A sprung measuring wheel trails behind a snow robot in a fork. Design the fork's left side plate; we need 120 a year.

Datum: the fork's pivot, with the wheel level. The axle is 76 mm behind and 35 mm below it. The axle's flanged bearing is 19 mm in diameter, with its 21 mm flange on the wheel side. An 8 mm shoulder screw forms the pivot. A bridge joins both side plates; its end face is 39 mm from the wheel's middle and has an M5 thread 12 mm below the pivot. A bush on the fixed arm begins at 45.35 mm.

The plate must also stop the swing, 30 degrees up and 12 degrees down, against the arm's flat underside. That lies 16 mm above the pivot and reaches 25 mm back and 11 mm forward.

Half the plates carry a sensor on two M3 screws, which thread into the plate 14 mm either side of the axle, on a line square to the one from pivot to axle. Worst load is 180 N per plate at the axle, on the upper stop. Salt and slush.

The gap between bridge and bush is 6.35 mm, so the plate is 6 mm thick and turns freely. Phenolic laminate does not corrode in salt, and at these loads it is strong enough.

The stops are part of the outline. A toe ahead of the pivot and a heel behind it have flats that lie flush on the arm's underside at 12 degrees down and 30 degrees up. On the upper stop the axle is 83 mm behind the pivot, so the heel's end takes about 600 N. The plate is some 34 mm deep there and sees about 9 MPa. A 20 mm radius eases the corner where the heel runs into the leg.

The outline is milled from sheet. Pivot and bearing seat are reamed in one set-up to keep wheel and pivot parallel; the seat is 18.98 mm for a light press. The M5 screw is countersunk, because the arm passes close outside. Every plate gets the sensor's two holes, so there is one part to stock.

CAD program (OpenSCAD, mm):

```openscad
// Outer cheek left.

$fn = 96;

CLEAR_5 = 5.5;
SEAT_19 = 18.98;
TAIL_PIVOT = [-129, 92];
FORK_BACK = 76;
TYRE_R = 57;
FORK_DROP = TAIL_PIVOT[1] - TYRE_R;
BUMP = 30;  // on level ground a wheel can rise 43 and fall 15
DROOP = 12;
STOP_H = 16;
FORK_IN = 39;
FORK_OUT = 45;
BRIDGE_SCREW = [0, -12];
ARM_REAR = -25;
ENCODER_BOLT_R = 14;

FORK_WAY = atan2(-FORK_DROP, -FORK_BACK);
FORK_AXLE = [-FORK_BACK, -FORK_DROP];

thick = FORK_OUT - FORK_IN;
eps = 0.01;

function polar(r, angle, centre = [0, 0]) = centre + r * [cos(angle), sin(angle)];
function turn(point, angle) = polar(norm(point), atan2(point[1], point[0]) + angle);
function flat(runs, angle) = [for (run = runs) concat(turn([run, STOP_H - 3], angle), 3)];

toe = flat([9, 2], -DROOP);
heel = flat([-3, ARM_REAR - 1], BUMP);
lobe = concat(BRIDGE_SCREW, 9.5);

// The taut band round circles [u, v, r].
module band(circles) {
    hull()
        for (c = circles)
            translate([c[0], c[1]]) circle(r = c[2]);
}

module profile() {
    // fillet where the arm meets the heel
    offset(r = -20) offset(delta = 20)
        union() {
            band(concat([lobe], toe, heel));
            band([lobe, heel[1], concat(FORK_AXLE, 19)]);
        }
}

module hole(d, point) {
    translate([point[0], point[1], -eps])
        cylinder(d = d, h = thick + 2 * eps);
}

// Hole for an M5 screw to ISO 10642.
module countersunk(point) {
    hole(CLEAR_5, point);
    translate([point[0], point[1], thick - 2.85])
        cylinder(r1 = CLEAR_5 / 2, r2 = 11.2 / 2 + eps, h = 2.85 + eps);
}

mirror([1, 0, 0])
    translate([FORK_IN, 0, 0])
        rotate([90, 0, 90])
            difference() {
                linear_extrude(height = thick) profile();
                hole(8, [0, 0]);
                hole(SEAT_19, FORK_AXLE);
                for (side = [-1, 1])
                    hole(3, polar(ENCODER_BOLT_R, FORK_WAY + side * 90, FORK_AXLE));
                countersunk(BRIDGE_SCREW);
            }
```
